Frame wanted for a 22-inch touch screen that is built into a sheet-steel housing on a robot.

- The screen's visible area is 474 x 294 mm. Its glass lies about 3 mm behind the housing's front face.
- The housing's opening is 480 x 300 mm, centred on the screen, so a raw gap shows all round. The frame hides it.
- Three M5 threads are ready in the housing. From the screen's centre: 135 mm left and right, 194 mm up; and on the centre line, 199 mm down.
- The front face is flat, 600 mm wide, and extends at least 250 mm above and below the screen's centre.
- Fingers and cleaning cloths touch it daily.
- Quantity: 300 a year.

The frame hides a gap and carries nothing, so a flat sheet will do: 2 mm DC01, laser-cut and powder-coated. The coating gives a surface that can be wiped. The laser leaves edges sharp, and fingers and cloths pass over them daily: before coating, those of the window and of the outside are rounded to 0.5 on the front. On the back they are only deburred, so that the frame lies flat on the housing.

The window is cut to the visible area, 474 x 294, and so covers the 3 mm gap on every side. Its corners have a radius of 3.

Outside, the frame is 580 x 425. Its borders are 53 at the sides, 63 at the top and 68 at the bottom. The upper and lower ones have to be that deep because the screws lie there: each 5.5 hole sits 16 inside the outer edge. At the sides, 10 of the housing's front stays visible.

Three screws are enough for a flat plate on a flat face. The outer corners are rounded to 6, since people reach past them to the screen.

The part in CadQuery (millimetres):

```python
"""Bezel. y is the height above the floor; the screen's centre lies at x = 0, y = 1187."""

import cadquery as cq

SHEET = 2
SCREEN_Z = 1187
SCREEN_W = 474
SCREEN_H = 294
BEZEL_W, BEZEL_Z = 580, (972, 1397)
BEZEL_SCREWS = [(-135, 1381), (135, 1381), (0, 988)]

window = (
    cq.Workplane("XY", origin=(0, SCREEN_Z, 0))
    .rect(SCREEN_W, SCREEN_H)
    .extrude(SHEET)
    .edges("|Z")
    .fillet(3)
)

bezel = (
    cq.Workplane("XY", origin=(0, sum(BEZEL_Z) / 2, 0))
    .rect(BEZEL_W, BEZEL_Z[1] - BEZEL_Z[0])
    .extrude(SHEET)
    .edges("|Z")
    .fillet(6)
    .cut(window)
    .faces("<Z")
    .edges()
    .fillet(0.5)  # the front lies at z = 0; fingers pass over these edges
)

screw_holes = cq.Workplane("XY").pushPoints(BEZEL_SCREWS).circle(5.5 / 2).extrude(SHEET)

result = bezel.cut(screw_holes)
```
